Small gearmotors turn the iris, zoom and focus rings of a lens, and each needs a pinion that slips when its ring meets a stop or a hand holds it. The pinion runs on a 5 mm stainless journal against a 9 mm shoulder. From the other side a disc spring, 10 mm outside and 5.2 mm inside, presses with 130 N; its outer edge rests on the pinion and its inner edge on a nut. Slip should come at 0.09 N m, with grease on the faces. The ring has 115 teeth of module 0.6, 20° pressure angle, in a band 3 mm wide, and the axes are 40.75 mm apart. A year's cameras take 450.

Twenty teeth give theoretical centres of 0.6 × 135 / 2 = 40.5 mm, so the mesh runs 0.25 mm open and tolerates a ring that is slightly out of true.

The pinion is a plain disc, 3 mm wide like the ring's band, with no hub or set screw, because both faces belong to the clutch. They are faced flat. The root diameter is 10.5 mm, so the 10 mm spring lands wholly inside the teeth.

The spring slips where its radius is smaller, on the nut. With the shoulder's mean radius of 3.5 mm and the spring's inner edge at 2.6 mm, slip comes at 130 N × 0.11 × 6.1 mm = 0.087 N m; the nut trims it to 0.09. The slipping spring also drags the nut round, with 130 × 0.11 × 2.6 = 37 N mm. A greasy M5 x 0.5 thread resists unscrewing with only 130 × (0.11 × 2.34 / cos 30° − 0.5 / 2π) = 28 N mm, and a quarter turn would release the spring. So the nut's thread is wiped free of grease and the nut, once set, is held with threadlocker, kept off the pinion and spring.

Free-cutting brass turns and hobs cleanly from bar and slides well on stainless steel. The bore is reamed to 5.04 mm. At slip the teeth carry only 0.09 / 0.006 = 15 N.

The model, in build123d:

```python
"""Slip pinion. Greased and pinched on its hub by a disc spring, it is set to slip at 0.09 N m: at a stop, or when a hand turns the ring."""

from functools import cache
from math import acos, atan, cos, degrees, dist, pi, radians, sin, tan
from build123d import *

UP = (0, 0, 1)
MODULE = 0.6
BACKLASH = 0.03
FINE_NUT = (5, 0.5, 8, 2.5)  # ISO 4035 as thread, pitch, across flats and height
PINION_TEETH = 20
GEAR_W = 3


def polar(r, angle, centre=(0, 0)):
    return centre[0] + r * cos(radians(angle)), centre[1] + r * sin(radians(angle))


def outline(points, r=0):
    """A polygon; r, or a point's third number, rounds its corners."""
    corners = [(p[0], p[1], p[2] if len(p) > 2 else r) for p in points]
    if sum(a[0] * b[1] - b[0] * a[1] for a, b in zip(corners, corners[1:] + corners[:1])) < 0:
        corners.reverse()
    with BuildSketch() as sketch:
        Polygon(*[c[:2] for c in corners], align=None)
        for x, y, radius in corners:
            if radius:
                fillet(sketch.vertices().sort_by_distance((x, y, 0))[0], radius)
    return sketch.sketch


def broken(points, edge=0.3):
    """A turned section of (r, z) with its square outer corners chamfered; a point's third number is its own chamfer."""
    area = sum(a[0] * b[1] - b[0] * a[1] for a, b in zip(points, points[1:] + points[:1]))
    out = []
    for a, b, c in zip(points[-1:] + points, points, points[1:] + points[:1]):
        before, after, size = dist(a[:2], b[:2]), dist(b[:2], c[:2]), b[2] if len(b) > 2 else edge
        bend = ((b[0] - a[0]) * (c[1] - b[1]) - (b[1] - a[1]) * (c[0] - b[0])) / before / after
        if b[0] and size and bend * area / abs(area) > 0.99 and min(before, after) > 1.5 * size:
            out += [tuple(b[i] + (p[i] - b[i]) * size / length for i in (0, 1)) for p, length in ((a, before), (c, after))]
        else:
            out.append(b[:2])
    return out


def spin(section):
    """Revolves a section of (r, z) about z."""
    revolve(Plane.XZ * outline(section), Axis.Z)


@cache
def gear(teeth, helix=0.0):
    """Involute teeth of 20 degrees, the first on +x."""
    r = MODULE * teeth / 2 / cos(radians(helix))
    pressure = atan(tan(radians(20)) / cos(radians(helix)))
    base, root, tip = r * cos(pressure), r - 1.25 * MODULE, r + MODULE
    involute = lambda a: tan(a) - a
    half = lambda at: degrees(pi / 2 / teeth - BACKLASH / 2 / r + involute(pressure) - involute(acos(min(base / at, 1))))
    with BuildSketch() as sketch:
        with BuildLine():
            for k in range(teeth):
                a, b = 360 * k / teeth, 360 * (k + 1) / teeth
                ThreePointArc(*[polar(at, a - half(at)) for at in (root, r, tip)])
                Line(polar(tip, a - half(tip)), polar(tip, a + half(tip)))
                ThreePointArc(*[polar(at, a + half(at)) for at in (tip, r, root)])
                Line(polar(root, a + half(root)), polar(root, b - half(root)))
        make_face()
    return sketch.sketch


def tip_d(teeth, helix=0.0):
    return MODULE * (teeth / cos(radians(helix)) + 2)


def cut_teeth(teeth, z, width):
    """Cuts spur teeth into a blank."""
    with BuildSketch(mode=Mode.PRIVATE) as gaps:
        Circle(tip_d(teeth) / 2 + 1)
        add(gear(teeth), mode=Mode.SUBTRACT)
    extrude(Pos(0, 0, z) * gaps.sketch, width, dir=UP, mode=Mode.SUBTRACT)


PINION_TIP_R = tip_d(PINION_TEETH) / 2
SLIP_BORE = FINE_NUT[0] + 0.04  # it passes over the hub's thread
SLIP_PINION_SECTION = broken([(SLIP_BORE / 2, 0, 0.2), (PINION_TIP_R, 0, 0), (PINION_TIP_R, GEAR_W, 0), (SLIP_BORE / 2, GEAR_W, 0.2)])

with BuildPart() as part:
    spin(SLIP_PINION_SECTION)
    cut_teeth(PINION_TEETH, 0, GEAR_W)

result = part.part
```
